A steel coil spring in a gripper's cylinder presses against an aluminium wall and would wear it. A separate part is wanted between them.
- The wall is the flat end of a round pocket, 37.5 mm in diameter.
- Through its centre runs a 12 mm chromed rod, sliding 12.5 mm at every stroke. The part must never touch it, wherever it lies in the pocket.
- The rod's bush, 14 mm outside, ends flush with the wall.
- The spring is 36 mm outside and 28 mm inside, with ground ends. Its force swings between 283 and 504 N for 5 million strokes.
- The part is dropped in from the open end of the cylinder and held only by the spring.
- Greased air space at up to 7 bar; 400 pieces a year.

A flat washer does this job. It is laser cut from 1.5 mm stainless 304 sheet, which takes the wear in place of the aluminium and does not rust in moist air. Tumbling takes off the burrs that could mark the wall or come loose near the rod.

The outside is 37 mm, so it drops into the 37.5 mm pocket and can shift only 0.25 mm off centre. The hole is 13.2 mm, or 0.6 mm clear of the rod all round. At the worst shift 0.35 mm remains.

The hole is also smaller than the bush's 14 mm outside diameter, so the washer covers the bush's edge. The spring's full end ring rests on it: 504 N over 402 mm² is 1.3 MPa.

The model, in CadQuery:

```python
"""Spring seat."""

import cadquery as cq

SEAT_D, SEAT_HOLE, SEAT_T = 37, 13.2, 1.5  # clear of the rod wherever it lies in its pocket
outer = SEAT_D
inner = SEAT_HOLE
height = SEAT_T

result = (
    cq.Workplane("XY")
    .circle(outer / 2)
    .circle(inner / 2)
    .extrude(height)
)
```
